We need the plate that closes the back of a welding robot's base and carries its electrical connections, 1,000 a year. Take the centre of the opening as datum, x across and y up, seen from outside.

The opening is 150 × 130 mm in a machined face, with six M5 threads at x = -82, 0, 82 and y = ±73. A flat gasket lies between. The power socket's body is 110 × 34 at (0,-44), with four M4 screws on 130 × 32. The data socket's body is Ø19 at (20,-7), with four M3 screws on a 22.6 square. Inside, a 136 × 58 board stands on four M3 posts, 126 × 48 apart, centred at (0,34). An M5 earth stud goes at (-52,-9).

Somebody will pull on the power plug: allow 200 N. The area is dusty and gets splashed, and the joint must reach IP54.

Everything screws on from one side or the other, so the plate should carry the threads itself and need no loose nuts but the earth stud's. I use 5 mm S235, which gives an M5 thread six turns. The outline is 186 × 166 mm, which covers the gasket and leaves 11 mm from the M5 hole centres to the side edges.

Laser cutting makes the outline, the 112 × 35 window, the Ø20 hole and the six clearance holes at once. The small threads are drilled and tapped in a jig. Tumbling takes off the burrs, and powder coating protects the steel. Before coating, all thirteen threads are plugged, and the inner face is masked Ø12 round the earth stud and Ø8 round each board post: the stud earths the plate and the posts earth the cable screens, so both must sit on bare steel.

The threads run right through the plate, past the gasket. Every screw, post and stud therefore goes in with threadlocker, which also seals its thread against dust and splashes.

The web between window and data hole is 9.5 mm. For the 200 N pull, the weakest strip is beside the window, where 66 mm of width remains next to the socket's threads. The bending moment there is about 4.6 N m, which gives 17 MPa, so the thread length sets the thickness and not the load.

The part in build123d (millimetres):

```python
"""Connector plate."""

import math
from collections import namedtuple
from build123d import *

UP, DOWN, LEFT, RIGHT, FRONT, REAR = (Vector(v) for v in [(0, 0, 1), (0, 0, -1), (0, 1, 0), (0, -1, 0), (1, 0, 0), (-1, 0, 0)])
PITCH = {3: 0.5, 4: 0.7, 5: 0.8, 6: 1, 8: 1.25, 10: 1.5, 12: 1.75, 25: 1.5}
CLEAR = {3: 3.4, 4: 4.5, 5: 5.5, 6: 6.6, 8: 9, 10: 11, 12: 13.5}
PLATE_T = 5
BOX_SIZE = (186, 166)
BOARD_PITCH = (126, 48)
BOARD_UP = 34
POWER_SOCKET_AT, DATA_SOCKET_AT, EARTH_AT = (0, -44), (20, -7), (-52, -9)
NOTCH_DEPTH = 1.5


def facing(way, at=(0, 0, 0)):
    """The plane at a point whose normal is way."""
    way = Vector(way).normalized()
    across = LEFT if abs(way.X) > 0.99 else FRONT
    return Plane(at, across - way * across.dot(way), way)


def corners(at, way, width, height):
    return [facing(way, at).from_local_coords((i * width / 2, j * height / 2)) for i, j in [(1, 1), (-1, 1), (-1, -1), (1, -1)]]


def shifted(points, by):
    return [Vector(p) + by for p in points]


def outline(points, radius=0):
    with BuildSketch() as sketch:
        turning = sum(a[0] * b[1] - a[1] * b[0] for a, b in zip(points, [*points[1:], points[0]]))
        Polygon(*(points if turning > 0 else points[::-1]), align=None)
        if radius:
            fillet(sketch.vertices(), radius)
    return sketch.sketch


def panel(width, height, radius, at=(0, 0)):
    with BuildSketch() as sketch:
        with Locations(at):
            RectangleRounded(width, height, radius)
    return sketch.sketch


def revolved(profile, plane=Plane.XY):
    """A solid of revolution about the plane's normal, from (radius, height) points."""
    with BuildPart() as part:
        revolve(Plane.XZ * outline(profile), Axis.Z)
    return plane * part.part


Side = namedtuple("Side", "way features")
Pad = namedtuple("Pad", "at width height above radius", defaults=[10])
Spigot = namedtuple("Spigot", "at d outer above lead", defaults=[0])
Seat = namedtuple("Seat", "at d depth cored above lead fine", defaults=[0, 0, 0, False])
LeadIn = namedtuple("LeadIn", "at d lead")
Groove = namedtuple("Groove", "at d width depth")
Notch = namedtuple("Notch", "at turn length depth above", defaults=[NOTCH_DEPTH, 0.1])
Reamed = namedtuple("Reamed", "at d depth above beyond", defaults=[0, 1])
Tapped = namedtuple("Tapped", "at d depth above pitch", defaults=[0, 0])
DRILL_POINT = math.tan(math.radians(20))


def pilot_hole(feature):
    """Diameter and depth of the hole that is drilled for a feature."""
    if isinstance(feature, Tapped):
        pitch = feature.pitch or PITCH[feature.d]
        return round(feature.d - pitch + 0.01, 1), feature.depth + 2 * pitch
    return (feature.d - 0.2, feature.depth + feature.beyond) if isinstance(feature, Reamed) else (feature.d, feature.depth)


def vee(length, depth, above):
    """A groove of 90 degrees along x, with the ends that a pointed cutter leaves."""
    half = depth + above
    with BuildPart() as groove:
        extrude(Plane.YZ * outline([(0, -depth), (half, above), (-half, above)]), length / 2, both=True)
        add([revolved([(0, -depth), (half, above), (0, above)], Plane((x, 0, 0), LEFT, UP)) for x in (-length / 2, length / 2)])
    return groove.part


def cutter(f):
    """What a feature takes away, with its mouth at the origin."""
    if isinstance(f, Pad):
        return Solid.extrude(panel(f.width, f.height, f.radius).face(), UP * f.above)
    if isinstance(f, Notch):
        return Rot(0, 0, f.turn) * vee(f.length, f.depth, f.above)
    r = f.d / 2
    if isinstance(f, LeadIn):
        return revolved([(0, -f.lead - 1), (r - 1, -f.lead - 1), (r + f.lead, 0), (0, 0)])
    if isinstance(f, Groove):
        return revolved([(r + side * f.width / 2, z) for side, z in [(-1, 0), (-1, -f.depth), (1, -f.depth), (1, 0)]])
    if isinstance(f, Spigot):
        tip = [(r - f.lead, f.above), (r, f.above - f.lead)] if f.lead else [(r, f.above)]
        return revolved([(r, 0), (f.outer / 2, 0), (f.outer / 2, f.above), *tip])
    if isinstance(f, Seat):
        mouth = [(r, -f.lead), (r + f.lead, 0)] if f.lead else [(r, f.above)]
        return revolved([(0, -f.depth), (r, -f.depth), *mouth, (0, mouth[-1][1])])
    d, depth = pilot_hole(f)
    step = [(d / 2, -f.depth), (r, -f.depth)][depth == f.depth:] if d < f.d else []
    return revolved([(0, -depth - d / 2 * DRILL_POINT), (d / 2, -depth), *step, (r, f.above), (0, f.above)])


def machine(*sides):
    """Cuts the features of these sides into the part that is being built."""
    for side in sides:
        for feature in side.features:
            tool = cutter(feature)
            add([facing(side.way, at) * tool for at in feature.at], mode=Mode.SUBTRACT, clean=False)


BOX_SCREWS = [(x, y) for x in (-82, 0, 82) for y in (-73, 73)]
POWER_SOCKET_SCREWS, DATA_SOCKET_SCREWS = corners((0, 0, 0), UP, 130, 32), corners((0, 0, 0), UP, 22.6, 22.6)  # size 24 B; M23 square flange
BOARD_POSTS = corners((0, BOARD_UP, 0), UP, *BOARD_PITCH)
CONNECTOR_THREADS = Side(DOWN, [Tapped(shifted(POWER_SOCKET_SCREWS, POWER_SOCKET_AT), 4, PLATE_T + 2), Tapped(shifted(DATA_SOCKET_SCREWS, DATA_SOCKET_AT) + BOARD_POSTS, 3, PLATE_T + 2),
                                Tapped([(*EARTH_AT, 0)], 5, PLATE_T + 2)])


def connector_plate_outline():
    with BuildSketch() as plate:
        RectangleRounded(*BOX_SIZE, 6)
        with Locations(*BOX_SCREWS):
            Circle(CLEAR[5] / 2, mode=Mode.SUBTRACT)
        with Locations(POWER_SOCKET_AT):
            RectangleRounded(112, 35, 2, mode=Mode.SUBTRACT)
        with Locations(DATA_SOCKET_AT):
            Circle(10, mode=Mode.SUBTRACT)
    return plate.face()


with BuildPart() as plate:
    extrude(connector_plate_outline(), PLATE_T)
    machine(CONNECTOR_THREADS)

result = plate.part
```
